A magnet spinning inside this cup drags it round by eddy currents, and the cup turns a tachometer's pointer. Levels in mm from the magnet's rear face, positive toward the dial.

- Magnet: 23 diameter, level 0 to 4, up to 3,500 rpm; parts on its nose reach 4.6.
- Hub: 3 mm tail through the cup's front, 5 mm shoulder against it at level 6.3; the tail's head needs 0.5 behind the sheet.
- Fixed steel cup outside: 25.6 bore, inner floor at 7.0, flange's rear face at -1.
- Beyond the magnet's radius, gears need the room behind level -3.7.
- Two fixed stops, rounded to 1 mm radius, centred at radius 15.5 and 84.4° apart, reaching up to -1; the cup must swing 257° between them, the long way round.
- It shifts axially by 0.2 in use, from these levels toward the dial only, which should hardly change the drag.
- Low inertia; 3,000 a year.

The cup has to conduct well and weigh little, so it is aluminium, 3003-H14, deep drawn from 0.5 mm sheet. Inside it is 23.6 mm, which leaves 0.3 mm of air round the magnet. Outside it is 24.6 mm, 0.5 mm clear of the fixed cup.

Axial shift matters most where the skirt ends near the magnet's edge. I therefore carry skirt and lip back to level -3.5, well past the magnet and still clear of the gears. The height is 9.8 mm.

The lip is trimmed to 27.4 mm, inside the stops, except for one tab that reaches 16.2 mm radius to meet them. Stop and tab together take asin(2.5 / 15.5) = 9.3 degrees at each end, so a tab 3 mm wide gives 360 - 84.4 - 18.6 = 257 degrees. A 3 mm hole in the front takes the hub's tail, which is staked over.

CAD program (FreeCAD, mm):

```python
"""Drag cup. Eddy currents pull it after the magnet; the tab on its lip meets the stops.

Z = 0 is the lip's rear face, at level -3.5, and Z points toward the dial.
"""

import FreeCAD as App
import Part
from FreeCAD import Vector

magnet_d = 23
air_gap = 0.3
cup_h = 9.8
cup_t = 0.5
cup_lip_d = 27.4
tab_r = 16.2
tab_w = 3
hub_seat = 3
cup_r = magnet_d / 2 + air_gap + cup_t
crown_r = 1.5
lip_bend_r = 1


def bend(start, center, end):
    """Quarter arc from start to end."""
    middle = (start + end) * 0.5 - center
    middle.normalize()
    middle = center + middle * (start - center).Length
    return Part.Arc(start, middle, end).toShape()


# Sheet section: along the outside from the hub to the tab, then back along the inside
crown_center = Vector(cup_r - crown_r, 0, cup_h - crown_r)
lip_center = Vector(cup_r + lip_bend_r, 0, cup_t + lip_bend_r)
points = [
    Vector(hub_seat / 2, 0, cup_h),
    Vector(cup_r - crown_r, 0, cup_h),
    Vector(cup_r, 0, cup_h - crown_r),
    Vector(cup_r, 0, cup_t + lip_bend_r),
    Vector(cup_r + lip_bend_r, 0, cup_t),
    Vector(tab_r, 0, cup_t),
    Vector(tab_r, 0, 0),
    Vector(cup_r + lip_bend_r, 0, 0),
    Vector(cup_r - cup_t, 0, cup_t + lip_bend_r),
    Vector(cup_r - cup_t, 0, cup_h - crown_r),
    Vector(cup_r - crown_r, 0, cup_h - cup_t),
    Vector(hub_seat / 2, 0, cup_h - cup_t),
]
section = Part.Wire([
    Part.makeLine(points[0], points[1]),
    bend(points[1], crown_center, points[2]),
    Part.makeLine(points[2], points[3]),
    bend(points[3], lip_center, points[4]),
    Part.makeLine(points[4], points[5]),
    Part.makeLine(points[5], points[6]),
    Part.makeLine(points[6], points[7]),
    bend(points[7], lip_center, points[8]),
    Part.makeLine(points[8], points[9]),
    bend(points[9], crown_center, points[10]),
    Part.makeLine(points[10], points[11]),
    Part.makeLine(points[11], points[0]),
])
cup = Part.Face(section).revolve(Vector(0, 0, 0), Vector(0, 0, 1), 360)

# Round lip with one tab, its roots filleted
lip = Part.makeCylinder(cup_lip_d / 2, cup_h)
tab = Part.makeBox(tab_r + 1, tab_w, cup_h, Vector(-(tab_r + 1), -tab_w / 2, 0))
outline = lip.fuse(tab).removeSplitter()
roots = [
    e for e in outline.Edges
    if e.BoundBox.ZLength > cup_h / 2 and -tab_r < e.CenterOfMass.x < 0
]
outline = outline.makeFillet(cup_t, roots)

result = cup.common(outline)
Part.show(result)
```
